A locking sleeve slides along the 39 mm barrel of a drone arm's hinge, and must not slip off the barrel's end while the arm's cross bolt, which otherwise blocks its way, is out. Take the hinge's face as datum: the barrel ends at 70 mm, and has an M2.5 thread in its underside at 67 mm. The bolt's head and nut reach to about 61 mm. The sleeve's end has a 39.3 mm bore and a face out to 45 mm; it goes on from the barrel's end, before this part. The load is a pull by hand, say 100 N, in the open air. 400 are needed each year.

The sleeve has to pass first, so the stop must be a separate piece that goes on afterwards. A plain ring does it, turned from 6061-T6 bar.

Its bore is 39.1 mm, which slips over the 39 mm barrel. At 42.5 mm outside it stands 1.6 mm proud of the sleeve's bore all round, enough to catch the end face, and stays inside the sleeve's own outline. It is 6 mm long, from 64 to 70 mm, so it clears the bolt by about 3 mm and ends flush with the barrel.

One radial 2.9 mm hole, drilled in a jig at mid-length, takes the M2.5 screw. A 100 N pull puts about 30 MPa of shear on that screw. The bore has a small lead-in at one end, and both outer edges are chamfered for the hand.

The model, in build123d:

```python
"""Stop ring."""

from functools import cache
from build123d import *

CLEAR = {2: 2.4, 2.5: 2.9, 3: 3.4, 4: 4.5}
RING_SCREW = 67
RING_OUT, RING_BORE = [(41.7, 64), (42.5, 64.4), (42.5, 69.6), (41.7, 70)], [(39.7, 64), (39.1, 64.3), (39.1, 70)]
HANG = (Align.CENTER, Align.CENTER, Align.MAX)


def half_section(outside, bore=None):
    """The sketch that a round piece is revolved from."""
    inside = bore or [(0, outside[0][1]), (0, outside[-1][1])]
    with BuildSketch(Plane.XZ) as section:
        Polygon(*[(d / 2, z) for d, z in (inside + outside[::-1])[::-1]], align=None)
    return section.sketch


def bore(d, depth):
    """A flat-bottomed hole down from each of the present locations."""
    Cylinder(d / 2, depth, align=HANG, mode=Mode.SUBTRACT)


def side_of(turn, radius, z):
    """A plane that touches a round piece at z, turned from its top (+y) toward +x; its x axis runs along the piece."""
    out = Vector(0, 1, 0).rotate(Axis.Z, -turn)
    return Plane(out * radius + Vector(0, 0, z), x_dir=(0, 0, 1), z_dir=out)


@cache
def make_stop_ring():
    with BuildPart() as ring:
        revolve(half_section(RING_OUT, RING_BORE), Axis.Z)
        with Locations(side_of(180, 22, RING_SCREW)):
            bore(CLEAR[2.5], 4)
    return ring.part


result = make_stop_ring()
```
